An oven's hot chamber floor stands over the thin steel base of its case. This part keeps the heat from the base and the bench, and guides room air to the chamber.

Datum: x from the centre, y from the case front, heights from the base's inner face.

- The chamber floor is a hat: ceiling at 17.2, side walls at x ±93.2.
- Screw ends reach in to x ±89, at height 13.
- A front lip ends at y 20.3; the rear wall begins at y 216.
- Air slots in the base fill 94 x 52 round y 64. Louvres above them fill 96 x 52 and hang down to height 12.2. The air between them must not spread sideways under the hat more than it has to.
- It lies still and sees hot air and flux fumes. One per oven, 3,000 ovens a year.

The space is a flat box with an air passage through it, so a flat board with one opening does the job. I use foil-faced ceramic fibre board 12 mm thick; 5.2 mm of air remain under the hat's ceiling.

At 174 mm wide the board stays 2 mm inside the screw ends, which lie within its height or just above it. Its 194 mm length runs from y 21 to 215 and leaves just under 1 mm to the front lip and 1 mm to the rear wall.

The opening is 104 x 60 mm, centred at y 64. It clears the louvre field by 4 mm all round, so the board covers none of the louvres, and its walls lead the air from the slots straight up to them. The corners have a 3.5 mm radius from the router. The router leaves the opening's walls as bare fibre over their full 12 mm height, and the passing air would carry loose fibres, which are harmful to breathe, into the chamber and on to whoever opens the oven. So I line these walls all round with aluminium foil tape 12 mm wide; at 0.1 mm thick it still leaves 3.9 mm round the louvres. Its adhesive is silicone, good to 315 °C, as common acrylic can let go this near the hot chamber floor. Nothing here repays a mould, because the outline is a plain rectangle.

The model, in build123d:

```python
"""Floor insulation."""

from build123d import *

INTAKE_Y = 64
MOUTH_Y = 19.5
CHAMBER_Y = 216.5
LAGGING, DUCT_W, DUCT_H = 12, 104, 60
FLOOR_LAGGING_W = 174
FLOOR_LAGGING_L = 194
ROUTED_R = 3.5  # inside corners of fibre board

with BuildPart() as board:
    with BuildSketch():
        with Locations((0, (MOUTH_Y + CHAMBER_Y) / 2)):
            Rectangle(FLOOR_LAGGING_W, FLOOR_LAGGING_L)
        with Locations((0, INTAKE_Y)):
            RectangleRounded(DUCT_W, DUCT_H, ROUTED_R, mode=Mode.SUBTRACT)  # leads from the intake to the louvres; foil tape lines its walls
    extrude(amount=LAGGING)

result = board.part
```
